Design the spinning housing that joins magnets, shaft and propeller in a drone's outrunner motor, at up to 2,450 rpm, 505 N of thrust and 38 N m. Measured down from the flat face that the propeller's yoke sits on, with four M5 screws at (±20, ±14) mm reaching 7 mm in, a bonded magnet ring of 141.9 mm outside diameter lies from 15 to 47 mm, the windings' top is at 11 mm and the fixed pod begins at 54 mm under the bell, but from 80 mm off the axis outward it rises beside it, up to 34 mm; the shaft has a 24.07 mm seat and a 30 mm head that bears on the same face. Air that enters from below and passes the windings must be able to leave, and the motor works in rain and dust.

Everything here shares one axis, so the bell is turned from 6061 with the shaft's bore and the magnets' seat on the same centre. The shaft is pressed into a 24 mm bore, 0.07 mm tight.

The middle is a boss 9 mm thick, enough for the press fit and the M5 threads. It slopes down to a deck of 2.5 mm, whose underside clears the windings by 2 mm. The rim is 146 mm outside and 142 inside, 2 mm thick round the magnet ring. A 1.5 mm step at 15 mm down sets the ring's height. The rim ends 51 mm down, 3 mm above the pod.

For the air, a 63 mm saw cuts eight slots 4 mm high through the wall between the magnets and the deck. The spinning bell throws the air out through them, and about 17 mm of metal between neighbouring slots carries the torque. Both edges of the rim are chamfered by 0.5 mm.

CAD program (OpenSCAD, mm):

```openscad
// Rotor bell. z runs up the axis, and the face for the propeller's yoke lies at z = 100.

$fn = 192;
eps = 0.01;

BELL_D = 146;
BELL_BORE = 142;
BELL_Z = 49;
BELL_SEAT = 85;
BELL_INSIDE = 91;
BELL_DECK = 93.5;
BELL_TOP = 100;
BELL_BOSS = 58;
BELL_RIM = 0.5;  // chamfers on both edges of the rim
// sawn slots throw out the air that comes in under the rim and passes the windings
BELL_VENTS = 8;
BELL_VENT_Z = 86.5;
BELL_VENT_H = 4;
BELL_VENT_DEPTH = 10;
BELL_VENT_SAW = 63;
SHAFT_SEAT = 24;
YOKE_SCREW = [20, 14];

// Revolves a profile of [diameter, z] about z.
module lathe(profile) {
    rotate_extrude()
        polygon([for (p = profile) [p[0] / 2, p[1]]]);
}

module yoke_screws() {
    for (a = [1, -1], b = [1, -1])
        translate([a * YOKE_SCREW[0], b * YOKE_SCREW[1]])
            children();
}

// Where the saw's middle stands for each slot.
module bell_vents() {
    for (k = [0 : BELL_VENTS - 1])
        rotate((k + 0.5) * 360 / BELL_VENTS)
            translate([(BELL_D + BELL_VENT_SAW) / 2 - BELL_VENT_DEPTH, 0])
                children();
}

difference() {
    lathe([
        [BELL_BORE + 2 * BELL_RIM, BELL_Z],
        [BELL_D - 2 * BELL_RIM, BELL_Z],
        [BELL_D, BELL_Z + BELL_RIM],
        [BELL_D, BELL_DECK - 1.5],
        [BELL_D - 3, BELL_DECK],
        [BELL_BOSS + 20, BELL_DECK],
        [BELL_BOSS, BELL_TOP],
        [SHAFT_SEAT + 1, BELL_TOP],
        [SHAFT_SEAT, BELL_TOP - 0.5],
        [SHAFT_SEAT, BELL_INSIDE],
        [BELL_BORE - 3, BELL_INSIDE],
        [BELL_BORE - 3, BELL_SEAT],
        [BELL_BORE, BELL_SEAT],
        [BELL_BORE, BELL_Z + BELL_RIM]
    ]);

    yoke_screws()
        translate([0, 0, BELL_INSIDE - eps])
            cylinder(r = 2.5, h = BELL_TOP - BELL_INSIDE + 2 * eps);  // M5

    bell_vents()
        translate([0, 0, BELL_VENT_Z])
            cylinder(d = BELL_VENT_SAW, h = BELL_VENT_H);
}
```
